One part, two jobs in a parts washer, two of them for each job.

- **Hanging the pump housing.** Two are fixed upright on the tub's wall. The housing's back is 1.2 mm sheet with slots 31 mm wide. It is pushed over the tabs, then dropped so that the sheet above each slot goes behind the tab. Full load on the pair is about 25 N. The housing must not rattle, and comes off when lifted 14 mm.
- **Guiding the filter.** Two are fixed sideways on a flat plate, facing each other. They hold the 0.8 mm flange of a filter that slides out along the plate by hand. Each may reach at most 15 mm over the flange.

Datum for both is the face that the part is fixed to. All faces get up to 0.1 mm of paint. The part lives in alkaline cleaner. Needed: 16,000 a year.

Both jobs want a tongue standing a little off a flat face, so I use a strip with a joggle: a 14 mm foot for welding, a slope, then a 12 mm tongue. It is 30 mm wide, which fits the 31 mm slots.

The gap behind the tongue is 1.9 mm. That takes the 1.2 mm sheet with 0.7 mm to spare, enough for paint on every face. The filter's thinner flange passes too.

The slope does the work when the housing hangs. The slot's upper edge comes down on it, and the weight wedges the sheet towards the wall, which stops the rattle. The 12 mm tongue clears with a 14 mm lift, and stays within the 15 mm allowed over the filter's flange.

The material is 1.21 mm DC01. With 16,000 a year of one shape, I blank it from coil and form it on a multi-slide.

The part in build123d (millimetres):

```python
"""Hanger tab."""

from build123d import *

GA18 = 1.21
TAB_W = 30
TAB_FOOT = 14
TAB_TONGUE = 12
TAB_JOG = 3.5
TAB_PLAY = 0.7
TAB_GAP = GA18 + TAB_PLAY


def strip(points, t, radius=None):
    """Section of folded sheet about its middle line; the inside radius is one thickness unless given."""
    with BuildLine() as middle:
        FilletPolyline(*points, radius=(radius or t) + t / 2) if len(points) > 2 else Line(*points)
    with BuildSketch() as section:
        for edge in middle.edges():
            left, right = ([round(edge @ u + (edge % u).rotate(Axis.Z, turn) * t / 2, 5) for u in (0, 0.5, 1)] for turn in (90, -90))
            with BuildLine():
                for side in (left, right):
                    Line(side[0], side[2]) if edge.geom_type == GeomType.LINE else ThreePointArc(*side)
                Line(left[0], right[0])
                Line(left[2], right[2])
            make_face()
    return section.sketch


def fold(plane, points, t, length, radius=None):
    """A folded section on a plane, run out evenly to both sides."""
    with BuildPart() as folded:
        with BuildSketch(plane):
            add(strip(points, t, radius))
        extrude(amount=length / 2, both=True)
    return folded.part


out = -GA18 / 2 - TAB_GAP

result = fold(Plane.XZ, [(-GA18 / 2, -TAB_JOG - TAB_FOOT), (-GA18 / 2, -TAB_JOG), (out, 0), (out, TAB_TONGUE)], GA18, TAB_W)
```
